This piece clamps the root of a drone's arm down into an open socket. There are four to an aircraft, 12,000 a year.

Take the arm's axis as datum, z up. The arm is a tube 40 mm round with four flats 37 mm apart, one on top. The socket holds it from below over 60 mm of length. Beside the tube the socket has two ledges at z = 7, each with M4 threads 22.5 mm from the axis, at 13 and 47 mm from the inner end. Its side cheeks stand 54 mm apart. A plate lies at z = 23; clamping must not load it. It has an 8 mm hole above the axis at mid-length, for a screw's head, and 4.5 mm holes above the M4 threads, for the key.

Rotor thrust tries to lever the arm up out of the socket, and the outer pair of screws then sees 1.9 kN. The tube must not slide out either: it has a 4.2 mm hole in its top flat, at mid-length. Outdoor use, with spray drift.

The section is the same over the whole 60 mm, so I extrude it in 6061-T6, saw it, and drill it in a jig. A die holds the seat for the tube only to about 0.3 mm, so it leaves 0.5 mm of metal there, and a form cutter mills the seat to size before sawing. Last, the saddle is anodised against the spray.

Inside, it follows the tube's round and top flat with 0.04 mm of play, so it presses over a wide area and does not dent the thin tube. The arch is about 3.5 mm thick. Its ears are 8 mm thick, because the screws pull there.

The ears' undersides are at z = 10, 3 mm above the ledges. The screws therefore close on the tube and never on the socket. The top is flat at z = 22, 1 mm under the plate, and the 52 mm width leaves 1 mm to each cheek. Screw heads on the ears, at z = 18, end at z = 22 as well.

One M4 thread through the crown takes a screw that enters the tube's hole and stops it from sliding. At 3.5 mm the crown gives it five turns of thread. Its head, 7 mm across and 4 mm high, stands on the crown up to z = 26, free in the plate's 8 mm hole.

The part in build123d (millimetres):

```python
"""Arm saddle. x runs outward on the arm's axis from the aircraft's centre, so the inner end is at x = 90; z is up."""

from build123d import *

CLEAR_M4 = 4.5
SOCKET_FROM = 90
SOCKET_TO = 150
SOCKET_PLAY = 0.04
SOCKET_LEDGE = 7
SOCKET_CORNER = 1
SADDLE_R, SADDLE_TOP, SADDLE_WIDTH, SADDLE_EARS, SADDLE_BLEND = 23.5, 22, 52, (SOCKET_LEDGE + 3, 18), 2
PINCH_R = (103, 137)
PINCH_Y = 22.5
CROSS_R = 120
INNER_D = 40
INNER_FLATS = 37


def flatted(d, flats):
    """A circle with four flats: the inner arm's section."""
    with BuildSketch() as section:
        Circle(d / 2)
        Rectangle(flats, flats, mode=Mode.INTERSECT)
    return section.sketch


PINCH_SCREWS = [(r, y) for r in PINCH_R for y in (-PINCH_Y, PINCH_Y)]


def saddle_section():
    foot, ear = SADDLE_EARS
    with BuildSketch() as section:
        Circle(SADDLE_R)
        with Locations((0, foot)):
            Rectangle(SADDLE_WIDTH, SADDLE_TOP - foot, align=(Align.CENTER, Align.MIN), mode=Mode.INTERSECT)
            Rectangle(SADDLE_WIDTH, ear - foot, align=(Align.CENTER, Align.MIN))
        fillet([v for v in section.vertices() if v.Y > foot + 1 and abs(v.X) < SADDLE_R], SADDLE_BLEND)
        add(flatted(INNER_D + SOCKET_PLAY, INNER_FLATS + SOCKET_PLAY), mode=Mode.SUBTRACT)
        fillet([v for v in section.vertices() if v.Y < foot + 1 or abs(v.X) > SADDLE_R], SOCKET_CORNER / 2)
    return section.sketch


with BuildPart() as part:
    extrude(Plane.YZ.offset(SOCKET_FROM) * saddle_section(), amount=SOCKET_TO - SOCKET_FROM)
    with Locations(*PINCH_SCREWS):
        Hole(CLEAR_M4 / 2)
    with Locations((CROSS_R, 0)):
        Hole(4 / 2)  # tapped M4

result = part.part
```
